A drone's flight controller measures its own movement, so it rides on rubber, apart from the vibrating hub. You're designing the piece between the controller and its four dampers.

The controller is a flat-bottomed box of 64 x 42 x 20 mm and 90 g. It draws up to 8 W, and heat-conducting tape holds it down in the middle. The dampers stand on a rectangle of 80 x 56 mm about the same centre. Each has a 7 mm neck with a groove for a 2 mm panel, a 10 mm flange above it and a 14 mm body below.

Other units and cable openings leave 106 x 84 mm around that centre. It sits under a canopy, dry but with little moving air. 100 a year.

It must be stiff, fit the dampers' grooves and take heat out of the controller's underside. A flat aluminium plate does all three; plastic would hold the heat in. 5052 sheet, 2 mm thick, fits the grooves as it comes. It is laser-cut, deburred so that the edges don't cut the rubber, and anodised.

The plate is 96 x 72 mm. That puts the four 7 mm holes 8 mm from its edges, so the dampers' 14 mm bodies lie wholly under it and 4.5 mm of metal remains outside each hole. The 8 mm corners run concentric with the holes. The controller's ends clear the dampers' upper flanges by 3 mm.

It has no screw holes. The tape holds the box and carries its heat over the whole face.

The part in CadQuery (millimetres):

```python
"""Controller deck."""

import cadquery as cq

DECK, DECK_CORNER, DECK_THICK = (96, 72), 8, 2
DAMPER_GRID = (80, 56)
DAMPER_HOLE = 7

result = (
    cq.Workplane("XY")
    .box(*DECK, DECK_THICK, centered=(True, True, False))
    .edges("|Z")
    .fillet(DECK_CORNER)
    .faces(">Z")
    .workplane(origin=(0, 0, DECK_THICK))
    .rarray(*DAMPER_GRID, 2, 2)
    .hole(DAMPER_HOLE)
)
```
